We need 96 hubs a year to join toothed track wheels to their axles. One design should serve both driven and idling wheels, in sea water.

Datum: the wheel's inner face, on the axle's centre.
- Axle: 20 across, with a 6 × 6 key sunk 3.5, lying from 2 to 22 behind the datum.
- Wheel: six 5.5 holes on a 40 circle. Its M5 screws reach 10 past the datum.
- Driven end: a bearing cap's face lies 26 behind the datum. A V-ring for a 33 shaft seals against it.
- Idling end: a 28 sleeve bears on the hub's back. A half-ring zinc anode, 54 outside and 34 inside, needs two M4 screws 120° apart on a 44 circle, midway between wheel screws.

Peak torque is 50 N m an axle; assume that one hub takes it all.

At 50 N m, the key pushes with 50 / 0.010 = 5 kN. Its straight 14 mm, standing 2.5 into the hub, sees 143 MPa. 6061-T6 carries that, and it is light and easily turned.

The flange is 54 across, to match the anode, and 10 thick, so the wheel's screws use their full reach. Each of the six takes 50 / (6 × 0.020) = 417 N.

Behind it is a 33 boss. It seats the V-ring on a driven axle and gives the sleeve a flat face on an idler. The total length of 24.5 covers the key and leaves 1.5 to the bearing cap. A length of 23 would cover the key too, but its gap of 3 is too much for the V-ring: the ring's body is 4.7 wide and its free lip stands out only 2.8, so with the whole body on the boss it would miss the cap by 0.2. At its working width of 6 ± 0.8, from its back to the cap, 1.7 of the body would hang off the boss. On the longer boss the ring is fitted with its back 5 from the boss's end, which is 6.5 from the cap. The designer of the idler's sleeve is asked to shorten it by 1.5, from 12.7 to 11.2, so that the idler keeps its end play.

An M6 set screw through the boss, a quarter turn from the keyway, stops the hub creeping along the axle. Every hub gets the two anode threads, so there is only one kind to make and stock.

The model, in build123d:

```python
"""Hub."""

import math
from build123d import *

KEY_W = 6
KEY_HUB = 2.8
HUB_PCD, HUB_D, HUB_BOSS, HUB_L, HUB_FLANGE, HUB_SET = 40, 54, 33, 24.5, 10, 15  # the boss ends 1.5 from the bearing cap, so that the V-ring reaches it
HUB_ANODE_PCD = 44
HUB_ANODE_ANGLES = (210, 330)
AXLE_D = 20
XP = (1, 0, 0)
ZP = (0, 0, 1)
DOWN = (Align.CENTER, Align.CENTER, Align.MAX)


def on(point, way=ZP, turn=0):
    """A place whose z points that way; on a level way its y points up, before it is turned."""
    across = Vector(XP) if abs(way[2]) > 0.999 else Vector(ZP).cross(Vector(way))
    return Plane(point, across, way).location * Rot(0, 0, turn)


def polar(r, angle):
    return r * math.cos(math.radians(angle)), r * math.sin(math.radians(angle))


def spaced(count, start=0):
    return [start + 360 * k / count for k in range(count)]


def circle_of(pcd, angles, z=0, way=ZP):
    return [on((*polar(pcd / 2, a), z), way) for a in angles]


def radial(r, angles, z):
    return [on((*polar(r, a), z), (*polar(1, a), 0)) for a in angles]


def outline(*points, plane=Plane.XY):
    """A closed outline; a third number rounds that corner."""
    flat = [p[:2] for p in points]
    area = sum(a[0] * b[1] - a[1] * b[0] for a, b in zip(flat, flat[1:] + flat[:1]))
    with BuildSketch(plane) as sketch:
        Polygon(*(flat if area > 0 else flat[::-1]), align=None)
        for x, y, r in (p for p in points if len(p) > 2):
            fillet(sketch.vertices().sort_by_distance((x, y, 0))[0], r)
    return sketch.sketch


def turned(*points, mode=Mode.ADD):
    """Revolves (radius, z) about z; a third number chamfers that corner."""
    corners = []
    for before, p, after in zip(points[-1:] + points[:-1], points, points[1:] + points[:1]):
        if len(p) == 2:
            corners.append(p)
            continue
        for q in (before, after):
            share = p[2] / math.dist(p[:2], q[:2])
            corners.append((p[0] + (q[0] - p[0]) * share, p[1] + (q[1] - p[1]) * share))
    revolve(outline(*corners, plane=Plane.XZ), Axis.Z, mode=mode)


def drilled(d, depth, places):
    with Locations(*places):
        Cylinder(d / 2, depth, align=DOWN, mode=Mode.SUBTRACT)


def keyway(bore, width, deep):
    """A keyway through a hub, toward +x."""
    Box(bore / 2 + deep, width, 400, align=(Align.MIN, Align.CENTER, Align.CENTER), mode=Mode.SUBTRACT)


with BuildPart() as part:
    turned((AXLE_D / 2, 0, 0.5), (HUB_D / 2, 0, 0.5), (HUB_D / 2, -HUB_FLANGE, 0.5), (HUB_BOSS / 2, -HUB_FLANGE), (HUB_BOSS / 2, -HUB_L, 0.5), (AXLE_D / 2, -HUB_L, 0.5))
    keyway(AXLE_D, KEY_W, KEY_HUB)
    drilled(5, HUB_FLANGE, circle_of(HUB_PCD, spaced(6)))
    drilled(4, HUB_FLANGE, circle_of(HUB_ANODE_PCD, HUB_ANODE_ANGLES))
    drilled(6, 8, radial(HUB_BOSS / 2, [90], -HUB_SET))

result = part.part
```
